- Top of a small robot car: pupils solder their circuits here and plug in power.
- Datum: deck centre; x left, y rearward, front at -y; mm.
- Standoffs below, M3, at (±41.9, -25.4) and (±41.9, 33.0); screw heads 5.6 across on top.
- Parts to place at the front edge, inside the outline: USB-A socket 13.1 x 14; barrel jack 9 x 14.2 with flat lugs; two-pole terminal 10.2 x 7.8, pins 5 apart, with its fuse and diode and the toggle's two wires behind it; toggle with an M6 bush and a 12.7 square body underneath.
- Lead sockets underneath, 2.5 pitch: 12 pins about (8.9, 17.8), 6 pins about (-16.5, 17.8).
- Pupils' parts: 2.54 grid, wires up to 0.9. M3 accessories on the same grid.
- Outline within a 135 circle.
- Payload 2.5 N, dry rooms.
- Quantity: 3,000 a year.

A drilled and routed FR4 board, 1.6 mm thick, gives pupils a surface to solder on and carries the payload. Its diameter is 120 mm.

The toggle's 6.2 mm hole is on the centre line at y = -53.3, which keeps the square body just inside the rim. The terminal stands to its left and the jack to its right. The USB socket is turned 45° so that its mouth also faces the rim and a plug clears the jack.

The rest is a field of 1.0 mm holes at 2.54 mm pitch. Holes are left out wherever a pad would come too near the rim, a slot, an M3 screw's head, the toggle or a connector on top. The lead sockets underneath cover the holes beside their pins, wholly at y = 15.2 and partly at y = 20.3, so wires there can only be soldered from above. A patch behind the terminal has only two holes, for the toggle's wires, and is otherwise free for power parts.

A full field would short pupils' circuits in two places. If pads kept clear only of the toggle's hole, its steel washer, 10.2 mm across, would lie on 12 of them and join them, and its body would block 16 holes from below. Those 16 holes are left out, with their pads. An M3 head in an accessory hole would reach 0.6 mm over the four pads diagonally beside it, so these are left out too, with their holes. The nearest pads then start 4.1 mm from the accessory hole's centre, 1.3 mm clear of the head.

Eleven 3.2 mm accessory holes lie on the same grid. The jack's flat lugs get 3 x 1 mm slots. Four larger slots surround the middle, two of 33 x 7.6 mm and two of 31.5 x 5.2 mm.

The model, in CadQuery:

```python
"""Top deck."""

import math
import cadquery as cq

DECK_D = 120
DECK_T = 1.6
PITCH = 2.54
M3_HOLE = 3.2
POST_X, POST_FRONT_Y, POST_REAR_Y = 16.5 * PITCH, -10 * PITCH, 13 * PITCH
POSTS = [(s * POST_X, y) for y in (POST_FRONT_Y, POST_REAR_Y) for s in (-1, 1)]
FRONT_HOLES = [(s * 10 * PITCH, j * PITCH) for j in (-19, -10) for s in (-1, 1)]
REAR_HOLES = [(s * 10 * PITCH, 19 * PITCH) for s in (-1, 1)]
TOP_HOLES = FRONT_HOLES + REAR_HOLES + [(s * i * PITCH, j * PITCH) for i, j in ((10, 13), (20, 0)) for s in (-1, 1)] + [(0, 21 * PITCH)]
SWITCH_Y = -21 * PITCH
SWITCH_HOLE = 6.2
SWITCH_W = 12.7  # the square body underneath; the washer on top is smaller
CROSS_SLOT_Y, CROSS_SLOT_L, CROSS_SLOT_W = 10 * PITCH, 33, 7.6
SIDE_SLOT_X, SIDE_SLOT_L, SIDE_SLOT_W = 10.5 * PITCH, 31.5, 5.2
PAD, PAD_HOLE, EDGE_GAP, HEAD_ROOM = 2, 1, 0.5, 3.1
SMALL_PAD = 1.4  # beside a routed edge
USB_AT, JACK_AT, TERMINAL_AT = (-28.8, -32.6, -45), (-14.8, -41.8, 0), (13.9, -51.6, 0)  # x, y, turn
TOP_SOCKET, HOST_SOCKET = (3.5 * PITCH, 7 * PITCH, 180), (-6.5 * PITCH, 7 * PITCH, 180)  # under the deck
POWER_PATCH = (range(5, 8), range(-18, -14))  # columns and rows behind the terminal that are left to its fuse and diode
SWITCH_PADS = [(5 * PITCH, -18 * PITCH), (7 * PITCH, -38.9)]  # in that patch, for the toggle's two wires
USB_W = 13.1
USB_BACK = 1
USB_PINS = [(x, 0, 0.92) for x in (-3.5, -1, 1, 3.5)]
USB_LEGS = [(s * 6.57, -2.71, 2.3) for s in (-1, 1)]
JACK_W = 9
JACK_LUGS, JACK_SLOT = [(0, 0, 0), (0, -6, 0), (4.7, -3, 90)], (3, 1)  # x, y, turn of each slot
TERMINAL_W = 10.2
TERMINAL_D = 7.8
TERMINAL_PINS = [(s * 2.5, 0, 1.3) for s in (-1, 1)]
LEAD_PINS, HOST_PINS = [[((k - (ways - 1) / 2) * 2.5, 0, 0.95) for k in range(ways)] for ways in (12, 6)]  # JST XH


def turned(at, x, y):
    """A point of a part that stands at (x, y, turn), in the deck's coordinates."""
    a = math.radians(at[2])
    return at[0] + x * math.cos(a) - y * math.sin(a), at[1] + x * math.sin(a) + y * math.cos(a)


def pins_at(at, pins):
    return [(*turned(at, x, y), d) for x, y, d in pins]


def sized(points, d):
    return [(x, y, d) for x, y in points]


def drill(plan, holes):
    """Adds (x, y, diameter) holes to the plan."""
    for d in sorted({hole[2] for hole in holes}):
        plan = plan.pushPoints([(x, y) for x, y, size in holes if size == d]).circle(d / 2)
    return plan


def pad_fits(x, y, w, h):
    """Whether a pad of the field keeps clear of the rim, the slots, the holes and the connectors."""
    def gap(cx, cy, long_x=0, long_y=0):
        return math.hypot(max(abs(x - cx) - (w + long_x) / 2, 0), max(abs(y - cy) - (h + long_y) / 2, 0))

    def under(at, half_w, front, back):
        corners = [turned((0, 0, -at[2]), x + s * w / 2 - at[0], y + t * h / 2 - at[1]) for s in (-1, 1) for t in (-1, 1)]
        return any(abs(u) < half_w and front < v < back for u, v in corners)

    return (
        math.hypot(abs(x) + w / 2, abs(y) + h / 2) < DECK_D / 2 - EDGE_GAP
        and all(gap(0, s * CROSS_SLOT_Y, long_x=CROSS_SLOT_L - CROSS_SLOT_W) > CROSS_SLOT_W / 2 + EDGE_GAP for s in (-1, 1))
        and all(gap(s * SIDE_SLOT_X, 0, long_y=SIDE_SLOT_L - SIDE_SLOT_W) > SIDE_SLOT_W / 2 + EDGE_GAP for s in (-1, 1))
        and all(gap(*hole) > HEAD_ROOM for hole in TOP_HOLES)
        and all(gap(*post) > HEAD_ROOM for post in POSTS)
        and gap(0, SWITCH_Y, long_x=SWITCH_W, long_y=SWITCH_W) > 0
        and not under(USB_AT, USB_W / 2 + 0.4, -DECK_D, USB_BACK + 0.3)
        and all(gap(lx, ly) > d / 2 + 0.6 for lx, ly, d in pins_at(USB_AT, USB_LEGS))
        and not under(JACK_AT, JACK_W / 2 - 0.5, -DECK_D, 1.3)
        and gap(*turned(JACK_AT, *JACK_LUGS[2][:2]), long_y=JACK_SLOT[0] - JACK_SLOT[1]) > 1.3
        and not under(TERMINAL_AT, TERMINAL_W / 2 - 0.4, -DECK_D, TERMINAL_D / 2)
    )


def pad_field():
    """The prototyping pads as (x, y, width, height); those of the two sockets are left to them."""
    count, pads = int(DECK_D / 2 / PITCH), []
    pins = pins_at(TOP_SOCKET, LEAD_PINS) + pins_at(HOST_SOCKET, HOST_PINS)
    for j in range(-count, count + 1):
        for i in range(-count, count + 1):
            x, y = i * PITCH, j * PITCH
            sizes = [size for size in ((PAD, PAD), (SMALL_PAD, PAD), (PAD, SMALL_PAD), (SMALL_PAD, SMALL_PAD)) if pad_fits(x, y, *size)]
            taken = (i in POWER_PATCH[0] and j in POWER_PATCH[1]) or any(math.dist((x, y), pin[:2]) < PITCH / 2 for pin in pins)
            if sizes and not taken:
                pads.append((x, y, *sizes[0]))
    return pads


plan = (
    cq.Workplane("XY")
    .circle(DECK_D / 2)
    .pushPoints([(0, s * CROSS_SLOT_Y) for s in (-1, 1)])
    .slot2D(CROSS_SLOT_L, CROSS_SLOT_W)
    .pushPoints([(s * SIDE_SLOT_X, 0) for s in (-1, 1)])
    .slot2D(SIDE_SLOT_L, SIDE_SLOT_W, 90)
)
for x, y, turn in JACK_LUGS:
    plan = plan.pushPoints([turned(JACK_AT, x, y)]).slot2D(*JACK_SLOT, turn)
plan = drill(plan, sized(POSTS + TOP_HOLES, M3_HOLE) + [(0, SWITCH_Y, SWITCH_HOLE)])
plan = drill(plan, pins_at(USB_AT, USB_PINS + USB_LEGS) + pins_at(TERMINAL_AT, TERMINAL_PINS))
plan = drill(plan, pins_at(TOP_SOCKET, LEAD_PINS) + pins_at(HOST_SOCKET, HOST_PINS) + sized(SWITCH_PADS, PAD_HOLE))
plan = drill(plan, [(x, y, PAD_HOLE) for x, y, _, _ in pad_field()])

result = plan.extrude(DECK_T, clean=False)
```
